Tubular guards protect both ends of a 1,100 kg unmanned vehicle. Each has two uprights, and this part joins them, twice in each guard: 160 a year.

- The uprights are round steel tubes, 32 mm in diameter, with parallel axes 450 mm apart. This part meets both at right angles, with its axis crossing theirs.
- Someone may push on its middle with 500 N.
- At the front, a side wing passes up to 90 N·m of bending into its end.
- It stands outdoors in mud and rain, and hands grip it.

Round tube like the uprights keeps one stock size in the guard and is good to grip, so this is 32 x 2 mm S235 tube, sawn and notched. Its section modulus is 1,330 mm³. The 500 N push at midspan gives at most 500 x 450/4 = 56 N·m, or 42 MPa; the wing's 90 N·m gives 68 MPa. Both are far below yield.

Each end is notched to a 32 mm cylinder, so that it sits round the upright and can be welded along the curve. A flat end would touch at two spots only and leave a wide gap to fill.

The tube is 434 mm long, so it stops 8 mm short of each upright's axis. A full notch would run on to the axis in two thin horns, which burn away under the torch; here they are cut off square. The two notches are parallel, as the uprights are, and the bar can go in either way round.

The model, in CadQuery:

```python
"""Guard bar."""

import cadquery as cq

TUBE_D = 32
TUBE_WALL = 2
GUARD_Y = 225
NOTCHED = 8  # a notched tube ends so far short of the axis of the tube that it meets


def both_ways(half):
    return -half, half


def notch(z, d=TUBE_D):
    """The notch for the tube that a tube's end is welded to: its axis lies along X at height z."""
    return cq.Workplane("YZ", origin=(-2 * d, 0, z)).circle(d / 2).extrude(4 * d)


def straight_tube(length, copes, d=TUBE_D, wall=TUBE_WALL):
    start, end = length
    tube = (
        cq.Workplane("XY", origin=(0, 0, start))
        .circle(d / 2)
        .circle(d / 2 - wall)
        .extrude(end - start)
    )
    for z in copes:
        tube = tube.cut(notch(z))
    return tube


result = straight_tube(both_ways(GUARD_Y - NOTCHED), both_ways(GUARD_Y))
```
